- Holds the emergency stop button in a robot's tail so that reversing into a wall doesn't press it.
- Tail panel: 2 mm thick, with an opening 66 mm wide and 44 mm high. M4 clearance holes lie 47 mm to each side of its centre, and screws come from outside.
- The tracks reach 19.5 mm further back than the panel's outer face.
- Button: standard 22 mm neck with a key against turning (22.3 mm hole, 24.1 mm over the key notch, notch 3.2 mm wide). Its 30 mm head stands 39 mm above its seat.
- A gloved finger must get round the head to twist it free.
- Expect a slap of about 200 N.
- Leads and battery lie behind, so the opening mustn't let hands or debris in.
- 200 a year.

The head is 39 mm tall and only 19.5 mm may show, so the seat must lie at least 19.5 mm below the panel's face. I sink it 24 mm. The head then stands out 15 mm and stays 4.5 mm inside the tracks' ends.

The bracket is a well, laser-cut and folded from 2 mm 5052. Its clear inside matches the opening, 66 × 44 mm, which leaves 18 mm beside the head for a finger. Walls on all four sides close the hull off behind the opening, but for slits at the corners and 0.5 mm between the long walls and the panel, and stiffen the floor against a slap. The slits are 2.8 mm wide and widen to about 4.5 mm at the panel, where the feet bend away: no finger passes, but grit can, and so the part as drawn misses the need to keep debris out. Once the bracket is screwed on, the slits and the 0.5 mm gaps must be filled from outside with neutral-cure silicone.

Two walls run on into feet, 40 mm wide, that lie flat on the panel's back. Each has a 5.4 mm hole for an M4 press nut, so the screws go in from outside and nobody has to hold a nut in the tail. The floor has the 22.3 mm hole with its key notch.

The part in CadQuery (millimetres):

```python
"""Stop bracket. A well behind the tail panel, which carries the stop button. z = 0 is the panel's back, at the opening's centre; z points into the hull, and x up"""

import cadquery as cq

SHEET = 2
BEND_R = SHEET
PRESS_NUT = {2.5: (4.2, 6.3, 1.5), 3: (4.2, 6.3, 1.5), 4: (5.4, 7.9, 2)}  # hole, body and height of a self-clinching nut
STOP_SUNK, STOP_WELL = 24, (66, 44)  # sunk so that the tracks meet a wall first, with room for a finger on each side of the head
STOP_SCREWS = [(0, s * (STOP_WELL[0] / 2 + 14)) for s in (-1, 1)]
STOP_HOLE, STOP_KEY = 22.3, (3.2, 24.1)  # control hole of IEC 60947-5-1; its key notch, and the size over that


def at(*corners):
    """A test for the edges along x that pass through these (|y|, z) corners."""
    return lambda e: any(
        abs(abs(e.Center().y) - y) < 0.01 and abs(e.Center().z - z) < 0.01 for y, z in corners
    )


(half, tall), foot, high = (size / 2 for size in STOP_WELL), STOP_SCREWS[1][1] + 7, STOP_SUNK - SHEET

# End walls with their feet
right = [(half, high), (half, 0), (foot, 0), (foot, SHEET), (half + SHEET, SHEET), (half + SHEET, STOP_SUNK)]
ends = (
    cq.Workplane("YZ", origin=(-(tall - BEND_R), 0, 0))
    .polyline(right + [(-y, z) for y, z in reversed(right)])
    .close()
    .extrude(2 * (tall - BEND_R))
)
ends = ends.edges("|X").filter(at((half, high), (half + SHEET, SHEET))).fillet(BEND_R)
ends = ends.edges("|X").filter(at((half, 0), (half + SHEET, STOP_SUNK))).fillet(BEND_R + SHEET)

# Side walls
inside = (
    cq.Workplane("XY", origin=(0, 0, 0.5))
    .box(2 * tall, 2 * (half - BEND_R), high - 0.5, centered=(True, True, False))
    .edges("|Y and >Z")
    .fillet(BEND_R)
)
sides = (
    cq.Workplane("XY", origin=(0, 0, 0.5))
    .box(2 * (tall + SHEET), 2 * (half - BEND_R), STOP_SUNK - 0.5, centered=(True, True, False))
    .edges("|Y and >Z")
    .fillet(BEND_R + SHEET)
    .cut(inside)
)

# Control hole with its key notch
key_reach = STOP_KEY[1] - STOP_HOLE / 2
control = (
    cq.Workplane("XY", origin=(0, 0, high))
    .circle(STOP_HOLE / 2)
    .extrude(SHEET)
    .moveTo(key_reach / 2, 0)
    .rect(key_reach, STOP_KEY[0])
    .extrude(SHEET)
)
screws = cq.Workplane("XY").pushPoints(STOP_SCREWS).circle(PRESS_NUT[4][0] / 2).extrude(SHEET)

result = ends.union(sides).cut(control).cut(screws)
```
